At the blind end of a twin-cylinder air actuator, this cover must close both cylinders and take air across from each side to the other. 5,000 a year.

Datum: joint face; x from the centre, y up from the machine's mounting face. Cylinders: 21 mm at (±16.5, 18). Air arrives from 3 mm galleries at (±24.5, 32), and each must reach the opposite cylinder without meeting the other's air.

A loose plate, 2.5 mm thick, parts the crossings from the cylinders. It is held by two M2.5 x 8 countersunk screws at the cylinder centres. A moulded seal lies on each side of it, each wanting 1.4 mm of depth. Plate and seals reach 2.5 mm outside the cylinders and galleries; between the cylinders they are 24 mm high, from y 6 to 30.

M5 cap screws at (±12, 34.5) and (±26.6, 4.6); 3 mm dowels at (±10.5, 3.2). Switches of 4 mm slide in at x ±32.8, y 10.5 and 25.5. The air pushes outward with about 0.5 kN at 10 bar. Thickness: 15 mm at most.

Two bent air channels that pass each other are awkward to drill, since every cross hole needs a plug. In a die casting the tool forms them, open toward the joint face, so the cover is A380 and the loose plate is their lid.

One channel crosses above the cylinder centres at y 25.5, the other below at y 10.5. They are 4.4 mm wide at the joint face and 8.5 mm deep. Plate and seals take the first 5.3 mm; about 11 mm² of passage remains, more than the gallery's 7.1 mm². The floor behind is 4.5 mm thick.

The plate rests on two 6.4 mm posts rather than on rubber, so its screws stay tight and the seal's squeeze is set by metal. The posts are broad because air in one channel lifts the plate off-centre.

Only the joint face, recess, posts and holes are machined. Cap screws sink into cast notches 5.5 mm deep in the outer face.

The part in CadQuery (millimetres):

```python
"""End cover."""

import math
import cadquery as cq

M2_5 = (2.5, 0.45, 2.05)
M5_CLEAR = 5.5
EDGE = 0.3
PIN_PLAY = 0.1
REAM_STOCK, REAM_RUN_OUT = 0.2, 0.6
WIDTH = 70
HEIGHT = 40
COVER_T = 13
SWITCH_ZS = (10.5, 25.5)
BORE_D, BORE_Y, BORE_Z = 21, 16.5, 18
PORT_Y = 24.5
PORT_Z = 32
GALLERY_D = 3  # runs through the body in line with each port
BORES = [(side * BORE_Y, BORE_Z) for side in (-1, 1)]
PORTS = [(side * PORT_Y, PORT_Z) for side in (-1, 1)]
DRAFT, CORE_DRAFT, CORE_R, FACE_STOCK = 1.5, 3, 0.55, 0.5
COVER_CORNER_R, COVER_EDGE_R = 1.1, 0.6
COVER_LIFT = 0.3  # the covers and their screws' heads stay above the body's mounting face
SWITCH_NOTCH_W, SWITCH_NOTCH_DEPTH = 5.6, 4.5  # a switch slides through into its slot
TOP_SCREWS, TOP_NOTCH_W = [(side * 12, 34.5) for side in (-1, 1)], 11
FOOT_SCREWS, FOOT_NOTCH_W = [(side * 26.6, COVER_LIFT + 4.3) for side in (-1, 1)], 10
COVER_SCREWS = TOP_SCREWS + FOOT_SCREWS
NOTCH_DEPTH = 5.5
COVER_PINS = [(side * 10.5, 3.2) for side in (-1, 1)]
COVER_PIN_D = 3
COVER_PIN_DEPTH = 4.5
GASKET_SEAT = 1.4
GASKET_LAND = 2.5
GASKET_PLAY = 0.2
BRIDGE_H = 24  # of plate and gaskets between the bores
PLATE_T, PLATE_POST_D, PLATE_THREAD_DEPTH = 2.5, 6.4, 6.3  # the plate is screwed down on two posts, wide enough that the air can't rock it
PLATE_SEAT = GASKET_SEAT + PLATE_T
PLATE_RECESS_DEPTH = PLATE_SEAT + GASKET_SEAT
CROSSING_W = 4.4
CHANNEL_DEPTH = 8.5
CROSSINGS = [[PORTS[0], (-19.5, 25.5), (17, 25.5)], [PORTS[1], (24, 15), (19.5, 10.5), (-17, 10.5)]]  # from each gallery to the other side's far chamber
END_CORINGS = [[(-9, BORE_Z), (9, BORE_Z)], [(-24.5, 20), (-24, 15)], [(-2.3, 34.5), (2.3, 34.5)]]


def level(z):
    return cq.Workplane("XY", origin=(0, 0, z))


def underside(z):
    """Looks up at the cover; x runs backwards, which mirrored pairs of holes don't mind."""
    return cq.Workplane(cq.Plane(origin=(0, 0, z), xDir=(-1, 0, 0), normal=(0, 0, -1)))


def drill_depth(thread, depth):
    """The tap drill's full diameter goes this deep for a blind thread."""
    return depth + 1.6 * thread[1]


def chamfered_holes(body, plane, points, diameter, depth, edge=EDGE, angle=90):
    return body.copyWorkplane(plane).pushPoints(points).cskHole(diameter, diameter + 2 * edge, angle, depth)


def plain_holes(body, plane, points, diameter, depth):
    return body.copyWorkplane(plane).pushPoints(points).hole(diameter, depth)


def tapped_holes(body, plane, points, thread, depth):
    body = chamfered_holes(body, plane, points, thread[0], depth)
    return plain_holes(body, plane, points, thread[2], drill_depth(thread, depth))


def reamed_holes(body, plane, points, diameter, depth):
    body = chamfered_holes(body, plane, points, diameter, depth)
    return plain_holes(body, plane, points, round(diameter - REAM_STOCK, 1), depth + REAM_RUN_OUT)


def cover_outline():
    return (
        cq.Sketch()
        .push([(0, (HEIGHT + COVER_LIFT) / 2)])
        .rect(WIDTH, HEIGHT - COVER_LIFT)
        .reset()
        .push([(side * WIDTH / 2, z) for side in (-1, 1) for z in SWITCH_ZS])
        .slot(2 * SWITCH_NOTCH_DEPTH - SWITCH_NOTCH_W, SWITCH_NOTCH_W, mode="s")
        .reset()
        .vertices("<X or >X")
        .fillet(COVER_CORNER_R)
        .reset()
    )


def teardrop(margin):
    """The outline that runs round one bore and its gallery, margin away from both."""
    big_r, small_r = BORE_D / 2 + margin, GALLERY_D / 2 + margin
    run, rise = PORT_Y - BORE_Y, PORT_Z - BORE_Z
    way = math.atan2(rise, run)
    spread = math.acos((big_r - small_r) / math.hypot(run, rise))

    def big(angle):
        return BORE_Y + big_r * math.cos(angle), BORE_Z + big_r * math.sin(angle)

    def small(angle):
        return PORT_Y + small_r * math.cos(angle), PORT_Z + small_r * math.sin(angle)

    return (
        cq.Workplane("XY")
        .moveTo(*big(way + spread))
        .threePointArc(big(way + math.pi), big(way - spread))
        .lineTo(*small(way - spread))
        .threePointArc(small(way), small(way + spread))
        .close()
    )


def plate_space(depth, play=0):
    """Both teardrops and the bridge between them."""
    bridge = cq.Workplane("XY").center(0, BORE_Z).rect(2 * BORE_Y, BRIDGE_H + 2 * play).extrude(depth)
    return (
        teardrop(GASKET_LAND + play)
        .extrude(depth)
        .mirror("YZ", union=True)
        .union(bridge)
        .edges("|Z")
        .filter(lambda e: abs(abs(e.Center().y - BORE_Z) - BRIDGE_H / 2 - play) < 0.001)
        .fillet(GASKET_LAND - play)
    )


def channel(points, width, bend_r=CROSSING_W):
    if len(points) == 2:
        (x0, y0), (x1, y1) = points
        length = math.hypot(x1 - x0, y1 - y0)
        angle = math.degrees(math.atan2(y1 - y0, x1 - x0))
        return cq.Workplane("XY").center((x0 + x1) / 2, (y0 + y1) / 2).slot2D(length + width, width, angle)
    path = cq.Wire.makePolygon([cq.Vector(x, y, 0) for x, y in points]).fillet(bend_r)
    return cq.Workplane("XY").add(path.offset2D(width / 2)).toPending()


def core(outline, depth):
    """What a tapered, round-edged core of the die leaves hollow, from z = 0 up."""
    return outline.extrude(depth, taper=CORE_DRAFT).faces(">Z").edges().fillet(CORE_R)


def cover_casting():
    """The cover as it leaves the die, with stock on its joint face."""
    casting = (
        level(-FACE_STOCK)
        .placeSketch(cover_outline())
        .extrude(COVER_T + FACE_STOCK, taper=DRAFT)
        .faces(">Z")
        .edges()
        .fillet(COVER_EDGE_R)
    )
    for path in CROSSINGS + END_CORINGS:
        hollow = core(channel(path, CROSSING_W), CHANNEL_DEPTH + FACE_STOCK)
        casting = casting.cut(hollow.translate((0, 0, -FACE_STOCK)))
    for screws, width, way in ((TOP_SCREWS, TOP_NOTCH_W, 1), (FOOT_SCREWS, FOOT_NOTCH_W, -1)):
        notches = (
            cq.Workplane("XY")
            .pushPoints([(x, y + way * width / 2) for x, y in screws])
            .slot2D(2 * width, width, 90)
        )
        hollow = core(notches, NOTCH_DEPTH).rotate((0, 0, 0), (0, 1, 0), 180)
        casting = casting.cut(hollow.translate((0, 0, COVER_T)))
    return casting


def cover_joint_face(cover):
    """Faces the cover and gives it the holes for its screws and dowels."""
    cover = cover.cut(cq.Workplane("XY").rect(2 * WIDTH, 4 * HEIGHT).extrude(-2 * FACE_STOCK))
    cover = plain_holes(cover, level(COVER_T), COVER_SCREWS, M5_CLEAR, COVER_T)
    return reamed_holes(cover, underside(0), COVER_PINS, COVER_PIN_D + PIN_PLAY, COVER_PIN_DEPTH)


cover = cover_joint_face(cover_casting())
cover = cover.cut(plate_space(PLATE_RECESS_DEPTH, GASKET_PLAY))
cover = cover.union(level(PLATE_SEAT).pushPoints(BORES).circle(PLATE_POST_D / 2).extrude(GASKET_SEAT))
cover = tapped_holes(cover, underside(PLATE_SEAT), BORES, M2_5, PLATE_THREAD_DEPTH)

result = cover
```
